We need a half clamp that ties an arm stub to a frame plate. Two identical halves face each other round the stub, one under the upper plate and one on the lower.

Take the stub's axis and the clamp's middle as datum. The stub is an aluminium tube, 45 mm outside with a 2 mm wall. It has a 4.2 mm hole on the side facing each plate, to fix its position and rotation. The plate's face lies 25 mm from the axis and the plate is 3 mm thick. It has 4.5 mm holes for M4 through bolts at ±27.5 mm across the stub, and 4.0 mm locating holes at ±15 mm.

Worst load is 1,920 N square to the plate. The halves must grip the tube without play, whatever its tolerance. A circuit board limits the clamp to 8 mm round each bolt's centre and, between the bolts, to 12 mm either way along the stub. It sits in damp air. 16,000 halves a year.

Sixteen thousand a year of one small shape pays for a die, so it is cast in A380 and tumbled. All the pegs are cast in, which saves machining and loose pins.

The saddle is a band 14 mm wide and 3 mm thick round the tube, thinning to 2.5 mm at the crown, where it ends flat at the plate. Over 14 x 45 mm, 1,920 N presses with 3 MPa. A 7 mm web carries that to the plate and to two 10 mm bolt bosses.

Each half stops 0.4 mm short of the axis. The 0.8 mm gap between two halves lets the bolts squeeze the tube before the faces meet.

One peg enters the tube's hole. Two more, 3.9 mm thick and 2.5 mm high, enter the plate and stay below its far face. The bolt holes taper from 6.2 mm at the joint to 4.5 mm at the plate, so the cores draw easily and the bolt is still guided where it enters the plate.

The model, in build123d:

```python
"""Stub clamp. Half a clamp; the gap between two halves lets the bolts squeeze the stub. One peg clocks the stub, two stand in the plate."""

import math
from build123d import *

DRAFT = 1
STUB_D = 45
STUB_WALL = 2
CLAMP_H = 25
CLAMP_T = 7
CLAMP_BAND = 14
CLAMP_BOLT = 27.5
CLAMP_BOSS = 10
CLAMP_GAP = 0.4
CLAMP_PEG = 4.2
PLATE_PEG = 15
PLATE_PEG_D = 3.9
PLATE_PEG_H = 2.5


def tan(a):
    return math.tan(math.radians(a))


def fourfold(x, y):
    return [(x, y), (-x, y), (-x, -y), (x, -y)]


def outline(points, radius=0):
    """A flat face through points, its corners rounded."""
    area = sum(a[0] * b[1] - b[0] * a[1] for a, b in zip(points, [*points[1:], points[0]]))
    with BuildSketch() as s:
        Polygon(*(points if area > 0 else points[::-1]), align=None)
        if radius:
            fillet(s.vertices(), radius)
    return s.sketch


def pad(sketch, z0, z1, lean=DRAFT):
    """The sketch at height z0, drawn to z1 and narrowing by its draft."""
    way = (0, 0, math.copysign(1, z1 - z0))
    with BuildPart() as p:
        extrude(Pos(0, 0, z0) * sketch, amount=abs(z1 - z0), dir=way)
        if lean:
            draft([f for f in p.faces() if abs(f.normal_at().Z) < 0.5], Plane((0, 0, z0), z_dir=way), lean)
    return p.part


def post(d, at, z0, z1, lean=DRAFT):
    """A round boss or core pin of diameter d at z0, narrowing toward z1."""
    far = d / 2 - abs(z1 - z0) * tan(lean)
    plane = Plane((*at, z0), z_dir=(0, 0, z1 - z0))
    return Solid.make_cone(d / 2, far, abs(z1 - z0), plane) if lean else Solid.make_cylinder(d / 2, abs(z1 - z0), plane)


def rod(d, a, b):
    return Solid.make_cylinder(d / 2, (Vector(b) - Vector(a)).length, Plane(a, z_dir=Vector(b) - Vector(a)))


def clamp_skin():
    with BuildPart() as p:
        add(pad(outline(fourfold(CLAMP_BAND / 2, CLAMP_BOLT)), CLAMP_GAP, CLAMP_H))
        add(rod(2 * CLAMP_H + 1, (-10, 0, 0), (10, 0, 0)), mode=Mode.INTERSECT)
        add(pad(outline(fourfold(CLAMP_T / 2, CLAMP_BOLT)), CLAMP_GAP, CLAMP_H))
        for s in (-1, 1):
            add(post(CLAMP_BOSS, (0, s * CLAMP_BOLT), CLAMP_GAP, CLAMP_H))
            add(post(PLATE_PEG_D, (0, s * PLATE_PEG), CLAMP_H, CLAMP_H + PLATE_PEG_H, 8))
    return p.part


with BuildPart() as p:
    add(clamp_skin())
    add(rod(STUB_D, (-10, 0, 0), (10, 0, 0)), mode=Mode.SUBTRACT)
    add(post(CLAMP_PEG, (0, 0), CLAMP_H - 1, STUB_D / 2 - STUB_WALL, 2))
    for s in (-1, 1):
        add(post(6.2, (0, s * CLAMP_BOLT), CLAMP_GAP, CLAMP_H, 2), mode=Mode.SUBTRACT)

result = p.part
```
